Two of these hold a lens shade on its adapter ring, so the yearly need is 6,000. The screw runs at 45° to the ring's radius, inward and down.

From the lug's outer face, along the screw: an M3 thread 6.6 mm deep, then a 1.55 mm hole that opens into the ring's bore at 9.1 mm. The ring's groove is 2 mm wide, and its floor is met at about 11.8 mm. Backed out by seven turns, the tip must be clear of the bore.

Outside, a knob 5.4 mm long with a hole 2.65 mm across and 4 mm deep is pressed on. It should still stand about 1.7 mm off the lug when tight, to allow for wear. Fingers apply 0.07 N·m. As the tip meets the groove floor at a slant, it is also pushed sideways. A pull on the shade adds 62 N across it.

The groove and the backing hole allow only a thin tip, so strength comes from the steel. At 0.07 N·m the M3 thread pushes with about 117 N. With friction of 0.2 the slant turns 78 N of that sideways on a tip that stands 2.7 mm out of its hole. A 1.4 mm tip then sees 78 × 2.7/0.27 = 780 MPa. With the pull it sees about 1,000 MPa, so the steel is hardened 42CrMo4; a soft screw would bend.

At this number the screw is turned from bar on a sliding-head lathe, thread rolled, hardened and nickel plated. Cold heading does not suit it: there is no head to upset, the step from 2.7 to 1.4 mm takes away 73% of the section, and 6,000 a year would not pay for the tools. It is 13.5 mm long below the knob, which leaves the 1.7 mm gap when tight. The thread ends at 7 mm, so 5.3 mm is engaged, and a 0.8 mm cone leads down to the tip. Seven turns draw it back 3.5 mm, clear of the bore. A 2.7 mm shank, 4 mm long, presses into the knob.

The part in CadQuery (millimetres):

```python
"""Clamp screw. Z = 0 is the knob's inner end, 1.7 mm outside the lug's face when tight; the tip points to -Z."""

import cadquery as cq

M3 = 3
M3_BLANK = 2.7
KNURL = 0.35
HEAD_HOLE = 2.65, 4
CLAMP_L, THREAD_L, RUN_OUT, TIP_D, TIP_CONE = 13.5, 7, 0.7, 1.4, 0.8

screw = (
    cq.Workplane("XZ")
    .polyline([
        (0, HEAD_HOLE[1]), (0, -CLAMP_L), (TIP_D / 2, -CLAMP_L), (TIP_D / 2, -THREAD_L - TIP_CONE), (M3 / 2, -THREAD_L),
        (M3 / 2, -RUN_OUT), (M3_BLANK / 2, -RUN_OUT), (M3_BLANK / 2, HEAD_HOLE[1]),
    ])
    .close()
    .revolve(360, (0, 0, 0), (0, 1, 0))
    .faces("<Z or >Z")
    .edges()
    .chamfer(KNURL)
)

result = screw
```
